We are building one boxy metal robot and need the front and sides of its pelvis cover. Datum: the mid-plane, the hip axis and the floor.

- Threaded M4 standoffs end 165 mm to each side, at 520 mm height 48 mm ahead of the axis, and at 470 and 570 mm height 94 mm behind it.
- A back panel closes the rear at 110 mm behind, and its sides lap over yours from 84 mm on.
- The chest cover above is 314 mm wide and starts at 610 mm.
- Under each side, hip plates stand 70 to 144 mm from the mid-plane and reach 72 mm ahead. A swinging link between them reaches 77 mm ahead at the level of your underside.
- The leg covers rise to 376 mm height at 63 mm ahead, and to 386 mm at 120 mm ahead. Keep 25 mm from them.

The cover comes off from the front for service. It carries only itself.

A cover without load, made once, is laser-cut and folded from 0.8 mm 5052-H32. The whole front is one piece: a flat belly with four bevels, and a side bent from each side bevel. These folds stiffen thin sheet that would be limp as one flat face 332 mm wide.

The underside starts at 402 mm and slopes up to 422 mm at the belly, 120 mm ahead. That keeps about 26 mm over the legs at the rear edge and 36 mm at the front. Two notches, 64 to 152 mm from the mid-plane and reaching 102 mm ahead, clear the hip plates by 6 mm and the swinging link by 25 mm. They are open to the rear, so the cover pulls off forward.

A finger sets the notches' depth. A hand fits in over the legs, and the link swings toward the notch's front edge at each stride. Notches that reached only 84 mm ahead would clear the link too, but the gap would close from about 19 mm to 7 mm, where a finger needs 25 mm. The link reaches 77 mm ahead, and 77 + 25 = 102 mm.

Each notch's outer side slants in by 8 mm toward the front, much as the bevel does. That leaves a strip of sheet at least 11 mm wide between them, where a straight side would leave a limp one of 5 mm.

The pelvis is wider than the chest, so a 7 mm rim turns inward along each side's top and nearly closes the step. Three M4 screws a side hold the cover, and the rear two also hold the back panel.

The part in CadQuery (millimetres):

```python
"""Pelvis shell."""

import math
from itertools import combinations
import cadquery as cq

SKIN, SKIN_R = 0.8, 1.0  # covers: thickness and inside radius
SEAM = 0.4  # open seam between two flanges
BEND_R = {SKIN: SKIN_R, 1.5: 1.5, 2: 2, 3: 4, 4: 5}  # inside radius for each thickness
CLEAR = {3: 3.4, 4: 4.5, 5: 5.5, 6: 6.6, 8: 8.4}
BACK_Y = 110
PELVIS_HALF, PELVIS_EDGE, PELVIS_Z = 165 + SKIN, -63, (402, 608)
BELLY_HALF, BELLY_Y, BELLY_Z = 152, -120, (422, 590)
PELVIS_RIM = 7
PELVIS_NOTCH = (64, 152, -102)  # from x, to x, as far as y: room for a hip underneath, and for a finger's 25 ahead of its link
PELVIS_NOTCH_TAPER = 8  # its outer side slants in toward the front, and leaves a firm strip beside the bevel
PELVIS_SCREWS = [(-48, 520), (94, 470), (94, 570)]


def rounded_wire(points, radii):
    """A closed wire through points, each corner rounded by its radius."""
    corners = []
    for before, p, after, r in zip([points[-1], *points], points, [*points[1:], points[0]], radii):
        a, b = (before - p).normalized(), (after - p).normalized()
        half = a.getAngle(b) / 2
        back = r / math.tan(half)
        corners.append((p + a * back, p + (a + b).normalized() * (r / math.sin(half) - r), p + b * back) if r else (p,))
    edges = []
    for corner, following in zip(corners, [*corners[1:], corners[0]]):
        if len(corner) == 3:
            edges.append(cq.Edge.makeThreePointArc(*corner))
        if (following[0] - corner[-1]).Length > 1e-6:
            edges.append(cq.Edge.makeLine(corner[-1], following[0]))
    return cq.Wire.assembleEdges(edges)


class Panel:
    """One flat face of a folded piece, by its corners (x, y, z) or (x, y, z, radius)."""

    def __init__(self, corners):
        self.points = [cq.Vector(*c[:3]) for c in corners]
        self.radii = [c[3] if len(c) > 3 else 0 for c in corners]
        self.cuts = []

    def edges(self):
        return list(zip(self.points, [*self.points[1:], self.points[0]]))

    def normal(self):
        return sum((a.cross(b) for a, b in self.edges()), cq.Vector()).normalized()

    def turn_over(self):
        self.points.reverse()
        self.radii.reverse()

    def shared(self, other):
        """The stretch of edge in common, as this panel runs it, and whether the other runs it the same way."""
        for a, b in self.edges():
            way = (b - a).normalized()
            for c, d in other.edges():
                if max((p - a).cross(way).Length for p in (c, d)) < 1e-4:
                    low, high = sorted((p - a).dot(way) for p in (c, d))
                    low, high = max(low, 0), min(high, (b - a).Length)
                    if high - low > 1:
                        return a + way * low, a + way * high, (d - c).dot(way) > 0

    def set_back(self, p, q, depth, relief):
        """Takes depth off the edge from p to q, with a relief slot where the panel runs on past its end."""
        normal, way = self.normal(), (q - p).normalized()
        inward = normal.cross(way)

        def strip(a, b, deep):
            corners = [a - inward * 0.01, b - inward * 0.01, b + inward * deep, a + inward * deep]
            self.cuts.append(cq.Face.makeFromWires(cq.Wire.makePolygon(corners, close=True)))

        strip(p, q, depth)
        for end, out in ((p, way * -1), (q, way)):
            k = next((k for k, c in enumerate(self.points) if (c - end).Length < 1e-4), None)
            corner = k is not None and (end - self.points[k - 1]).cross(self.points[(k + 1) % len(self.points)] - end).dot(normal) > 1e-3
            if corner:
                strip(end - out, end + out * (3 * depth), depth)
            elif relief:
                strip(end, end + out * relief, depth + relief / 2)

    def face(self):
        whole = cq.Face.makeFromWires(rounded_wire(self.points, self.radii))
        for cut in self.cuts:
            whole = max(whole.cut(cut).Faces(), key=lambda f: f.Area())
        return whole


def folded(t, panels, folds=None, relief=0.6):
    """Sheet of thickness t, folded from panels (name: corners on its outer face).

    folds: (parent, child) pairs; a panel that is no child there folds from the first. Other edges that meet stay open seams.
    """
    r = BEND_R[t]
    panels = {name: Panel(corners) for name, corners in panels.items()}
    first, *others = panels
    parents = {child: parent for parent, child in folds or []}
    folds = [(panels[parents.get(name, first)], panels[name]) for name in others]
    if sum((p - panels[first].points[0]).dot(panels[first].normal()) for p in panels[others[0]].points) > 0:  # the first fold goes inward
        panels[first].turn_over()
    bends, ends = [], []
    for parent, child in folds:
        if parent.shared(child)[2]:
            child.turn_over()
        p, q, _ = parent.shared(child)
        angle = parent.normal().getAngle(child.normal())
        convex = parent.normal().cross(child.normal()).dot(q - p) > 0
        back = (r + t * convex) * math.tan(angle / 2)
        parent.set_back(p, q, back, max(t, 1))
        child.set_back(q, p, back, max(t, 1))
        bends.append((parent, child, p, q, angle, convex, back))
        ends += [(p, back), (q, back)]
    for a, b in combinations(panels.values(), 2):
        if (a, b) not in folds and (seam := a.shared(b)):
            half = a.normal().getAngle(b.normal()) / 2
            back = t * math.tan(half) + SEAM / 2 / math.cos(half)
            a.set_back(seam[0], seam[1], back, 0)
            b.set_back(seam[1], seam[0], back, 0)
    for spot, _ in ends:  # a round relief where two bends meet
        meeting = [back for other, back in ends if (other - spot).Length < 1e-4]
        for panel in panels.values():
            if len(meeting) > 1 and any((c - spot).Length < 1e-4 for c in panel.points):
                circle = cq.Wire.makeCircle(max(meeting) * math.sqrt(2) + relief, spot, panel.normal())
                panel.cuts.append(cq.Face.makeFromWires(circle))
    faces = {panel: panel.face() for panel in panels.values()}
    solids = [cq.Solid.extrudeLinear(face, panel.normal() * -t) for panel, face in faces.items()]
    for parent, child, p, q, angle, convex, back in bends:
        way, normal = (q - p).normalized(), parent.normal()
        start = p + normal.cross(way) * back
        spans = []
        for panel, on_line in ((parent, start), (child, p - child.normal().cross(way) * back)):
            offsets = [v.Center() - on_line for v in faces[panel].Vertices()]
            along = [v.dot(way) for v in offsets if v.cross(way).Length < 1e-4 and -4 * back < v.dot(way) < (q - p).Length + 4 * back]
            spans.append((min(along), max(along)))
        a, b = start + way * max(s[0] for s in spans), start + way * min(s[1] for s in spans)
        section = cq.Face.makeFromWires(cq.Wire.makePolygon([a, b, b - normal * t, a - normal * t], close=True))
        centre, axis = (start - normal * (r + t), way) if convex else (start + normal * r, way * -1)
        solids.append(cq.Solid.revolve(section, math.degrees(angle), centre, centre + axis))
    return cq.Workplane(obj=solids[0].fuse(*solids[1:], tol=1e-5).clean())


def wall(x, *corners):
    """Corners (y, z) of a panel that stands at x."""
    return [(x, *c) for c in corners]


def tab(a, b, way):
    """A panel that stands off the edge from a to b by the vector way."""
    return [a, b, (cq.Vector(*b) + cq.Vector(*way)).toTuple(), (cq.Vector(*a) + cq.Vector(*way)).toTuple()]


def flip(corners):
    return [(-c[0], *c[1:]) for c in corners]


def make_pelvis_shell():
    (low, high), rear = PELVIS_Z, BACK_Y - 2
    front = [(BELLY_HALF, BELLY_Y, z) for z in BELLY_Z]
    edge = [(PELVIS_HALF, PELVIS_EDGE, z) for z in PELVIS_Z]
    bevel = [*front, *edge[::-1]]
    notch_z = low + (BELLY_Z[0] - low) * (PELVIS_NOTCH[2] - PELVIS_EDGE) / (BELLY_Y - PELVIS_EDGE)
    notched = [
        front[0],
        edge[0],
        (PELVIS_NOTCH[1], PELVIS_EDGE, low),
        *[(x, PELVIS_NOTCH[2], notch_z, 3) for x in (PELVIS_NOTCH[1] - PELVIS_NOTCH_TAPER, PELVIS_NOTCH[0])],
        (PELVIS_NOTCH[0], PELVIS_EDGE, low),
    ]
    side = wall(PELVIS_HALF, (PELVIS_EDGE, low), (rear, low), (rear, high), (PELVIS_EDGE, high))
    rim = tab((PELVIS_HALF, PELVIS_EDGE + 8, high), (PELVIS_HALF, rear, high), (-PELVIS_RIM, 0, 0))
    shell = folded(SKIN, {
        "belly": [*front, *flip(front[::-1])],
        "top": [front[1], edge[1], *flip([edge[1], front[1]])],
        "bottom": [*notched, *flip(notched[::-1])],
        "left bevel": bevel, "right bevel": flip(bevel), "left": side, "right": flip(side), "left rim": rim, "right rim": flip(rim),
    }, [("left bevel", "left"), ("right bevel", "right"), ("left", "left rim"), ("right", "right rim")])
    screws = cq.Workplane("YZ").pushPoints(PELVIS_SCREWS).circle(CLEAR[4] / 2).extrude(PELVIS_HALF + 10, both=True)
    return shell.cut(screws)


result = make_pelvis_shell()
```
